In a small mill this part carries the spindle's mount up and down. It hangs in front of a housing, on two ribs that ride on the guides. Datum: the middle of its lower front edge.

- Ribs 12 mm wide, 20 mm behind the datum at ±48 mm, from 89 mm up. Each has M5 threads at 99, 122 and 145 mm, for 11 mm of screw.
- Drive nut's housing, on the same plane: M5 threads at ±12 mm, 107 and 123 mm up, and two 4 mm dowels on the centre line at the same heights.
- Spindle mount on the front: M5 screws at ±17 mm, 44 and 87 mm up, entering 11 mm, and slip holes for 4 mm dowels at ±17 mm, 31 mm up.
- A sheet shutter on top, with M4 screws at ±30 mm, 8 mm behind the front.
- A 50 N push acts 4 mm below the datum; cutting force is 20 N.
- The spindle must be adjustable upright, seen from the front.
- 200 a year.

Ribs and mount stand 20 mm apart, and stiffness uses all of it. The plate hangs 89 mm below the ribs and is pushed 93 mm below them. At 110 x 20 mm it has 73,300 mm⁴, so 50 N bends it by 50 x 93³ / (3 x 69,000 x 73,300) = 0.003 mm. At 10 mm it would give eight times as much.

I mill it from 6061 plate, 188 mm high. The front gets its counterbores, threads and dowel holes first, then the back its dowel holes, and in a third clamping the top its two M4 threads. The M5 heads sink 6 mm, and 25 mm screws reach 11 mm into ribs and nut housing.

No dowels join it to the ribs. The 5.5 mm holes leave each M5 screw 0.25 mm of play, and at about 53 mm from the middle that turns the plate by a quarter of a degree either way. The spindle is set upright there, by small amounts only, because the dowelled nut housing turns with the plate. The mount itself is dowelled, so it returns to its place after service.

The model, in CadQuery:

```python
"""Z slide. The origin is the middle of its lower front edge. The spindle's mount, here called the carrier, is dowelled to it; the play of its screws in the ribs serves to tram the spindle."""

import cadquery as cq

SIDES = (-1, 1)
PITCH = {3: 0.5, 4: 0.7, 5: 0.8, 6: 1, 8: 1.25, 12: 1.75}
CORE = {3: 2.5, 4: 3.3, 5: 4.2, 6: 5, 8: 6.8, 12: 10.2}
CLEARANCE = {3: 3.4, 4: 4.5, 5: 5.5, 6: 6.6, 8: 9}
COUNTERBORE = {3: 6.5, 4: 8, 5: 10, 6: 11}
DOWEL_D = 4
DOWEL_DEPTH = 5.5
DOWEL_DRILL = 3.8
DOWEL_MOUTH = 4.8
DOWEL_SLIP = 4.03
HOUSING = 60
NUT_BASE = 34
BASE_HOLES = [(a * 12, b * 8) for a in SIDES for b in SIDES]  # across and along the screw
BASE_DOWELS = [(0, b * 8) for b in SIDES]
X_AXIS_X = 248
CROSS_T = 10
CROSS_BACK = X_AXIS_X - NUT_BASE
CROSS_FACE = CROSS_BACK - CROSS_T
Z_AXIS_X = CROSS_FACE - HOUSING / 2
Z_NUT_Z = 1256
Z_RAIL_Y = 48
Z_SLIDE_T, Z_SLIDE_W, Z_SLIDE_BOTTOM, Z_SLIDE_TOP, Z_SLIDE_SINK = 20, 110, 1141, 1329, 6
Z_SLIDE_BACK = Z_AXIS_X - NUT_BASE
Z_SLIDE_FACE = Z_SLIDE_BACK - Z_SLIDE_T
RIB_SCREWS = (1240, 1263, 1286)
SHUTTER_SCREWS = [(128, s * 30) for s in SIDES]
CARRIER_SCREWS = (1185, 1228)
CARRIER_SCREW_Y = 17
CARRIER_DOWELS = [(s * 17, 1172) for s in SIDES]

# The slide's faces, with the machine's zero as their origin
FRONT = cq.Workplane(cq.Plane(origin=(0, 0, -Z_SLIDE_BOTTOM), xDir=(0, -1, 0), normal=(-1, 0, 0)))
BACK = cq.Workplane("YZ", origin=(Z_SLIDE_T, 0, -Z_SLIDE_BOTTOM))
TOP = cq.Workplane("XY", origin=(-Z_SLIDE_FACE, 0, Z_SLIDE_TOP - Z_SLIDE_BOTTOM))


def counterbored(body, face, points, m, sink):
    return body.copyWorkplane(face).pushPoints(points).cboreHole(CLEARANCE[m], COUNTERBORE[m], sink)


def tapped(body, face, points, m, reach):
    """A thread for a screw that enters by `reach`; it runs two pitches on and is drilled two more."""
    thread, depth = reach + 2 * PITCH[m], reach + 4 * PITCH[m]
    return body.copyWorkplane(face).pushPoints(points).cboreHole(CORE[m], m, thread, depth)


def dowelled(body, face, points, d=DOWEL_D):
    """It is drilled 1 mm deeper than it is reamed."""
    return (
        body.copyWorkplane(face)
        .pushPoints(points)
        .cskHole(d, DOWEL_MOUTH, 90, DOWEL_DEPTH)
        .pushPoints(points)
        .hole(DOWEL_DRILL, DOWEL_DEPTH + 1)
    )


slide = (
    cq.Workplane("XY")
    .box(Z_SLIDE_T, Z_SLIDE_W, Z_SLIDE_TOP - Z_SLIDE_BOTTOM, centered=(False, True, False))
    .edges("|X")
    .fillet(2)
)
slide = counterbored(slide, FRONT, [(s * Z_RAIL_Y, z) for s in SIDES for z in RIB_SCREWS] + [(a, Z_NUT_Z + b) for a, b in BASE_HOLES], 5, Z_SLIDE_SINK)
slide = dowelled(slide, BACK, [(a, Z_NUT_Z + b) for a, b in BASE_DOWELS], d=DOWEL_SLIP)
slide = tapped(slide, FRONT, [(s * CARRIER_SCREW_Y, z) for s in SIDES for z in CARRIER_SCREWS], 5, 11)
slide = dowelled(slide, FRONT, CARRIER_DOWELS)
slide = tapped(slide, TOP, SHUTTER_SCREWS, 4, 7)

result = slide
```
